Something must hold a motor's front bearing in its bracket against a rearward thrust of 490 N. It goes on from behind, and the screws come through the bracket from the front, so it has to bring its own threads.

Datum: the bearing's rear face, and the shaft's axis.
- Bearing: outer ring 62 outside, about 52 inside at its face; the seal within must not be touched. The bracket's face lies 0.3 ahead of the bearing's.
- Four M4 screws on a 77 circle, at 45° and each quarter turn.
- Turning inside it: a rotor hub 52 across.
- Coil ends: flat faces 42.5 from the axis, square to directions 0°, 30°, 60° and so on.
- Behind: 4.5 mm free, up to the ends of the slot liners, which lie between the coils.

Dry inside, up to about 100 °C. 20,000 a year.

A flat plate does the job: blanked from 4 mm S355, drilled and tapped, then zinc plated. Four millimetres gives the M4 screws a full diameter of thread in steel and leaves 0.5 mm free behind.

The bore is 55. It bears on about 2.5 mm of the outer ring, inside the ring's rounded corner, stays off the seal, and clears the turning hub by 1.5 all round.

The body is 80 across, which would leave too little metal round screws on a 77 circle. Four rounded ears, 4.7 in radius round the holes, give 2.7 there. At 45° they point between two coils and pass the flat faces with about 0.6 to spare. A plain disc as wide as the ears, 86.4, would strike those faces.

Each screw at 1 N m pulls with about 1.2 kN. Four give 4.8 kN, almost ten times the thrust, and the 0.3 step sends it all into the bearing.

The part in FreeCAD (millimetres):

```python
"""Bearing retainer."""

import math
import FreeCAD as App
import Part
from FreeCAD import Vector

RETAINER_CIRCLE = 77
RETAINER_SCREW = 4
RETAINER_T, RETAINER_BORE, RETAINER_D, RETAINER_EAR = 4, 55, 80, 4.7  # 1 N m on each screw: 4.8 kN on the outer ring
UP = Vector(0, 0, 1)


def polar(r, angle):
    return r * math.cos(math.radians(angle)), r * math.sin(math.radians(angle))


def quarters(x, y):
    return [(x, y), (-y, x), (-x, -y), (y, -x)]


RETAINER_HOLES = quarters(*polar(RETAINER_CIRCLE / 2, 45))


def retainer_outline():
    # one ear on +x, with a fillet of radius RETAINER_T on each side
    r, pitch = RETAINER_D / 2, RETAINER_CIRCLE / 2
    to_centre, to_ear = r + RETAINER_T, RETAINER_EAR + RETAINER_T
    angle = math.degrees(math.acos((to_centre**2 + pitch**2 - to_ear**2) / (2 * to_centre * pitch)))
    ear = Vector(pitch, 0, 0)
    centre = Vector(*polar(to_centre, angle))
    on_rim = Vector(*polar(r, angle))
    on_ear = ear + (centre - ear) * (RETAINER_EAR / to_ear)
    middle = centre + (on_rim + on_ear - centre * 2).normalize() * RETAINER_T

    def below(p):
        return Vector(p.x, -p.y, 0)

    quarter = [
        Part.Arc(below(on_rim), below(middle), below(on_ear)).toShape(),
        Part.Arc(below(on_ear), Vector(pitch + RETAINER_EAR, 0, 0), on_ear).toShape(),
        Part.Arc(on_ear, middle, on_rim).toShape(),
        Part.Arc(on_rim, Vector(*polar(r, 45)), Vector(*polar(r, 90 - angle))).toShape(),
    ]
    edges = [e.rotated(Vector(0, 0, 0), UP, 45 + 90 * i) for i in range(4) for e in quarter]
    return Part.Face(Part.Wire(edges))


retainer = retainer_outline().extrude(UP * RETAINER_T)
retainer = retainer.cut(Part.makeCylinder(RETAINER_BORE / 2, RETAINER_T))
for x, y in RETAINER_HOLES:
    retainer = retainer.cut(Part.makeCylinder(RETAINER_SCREW / 2, RETAINER_T, Vector(x, y, 0)))

result = retainer
Part.show(result)
```
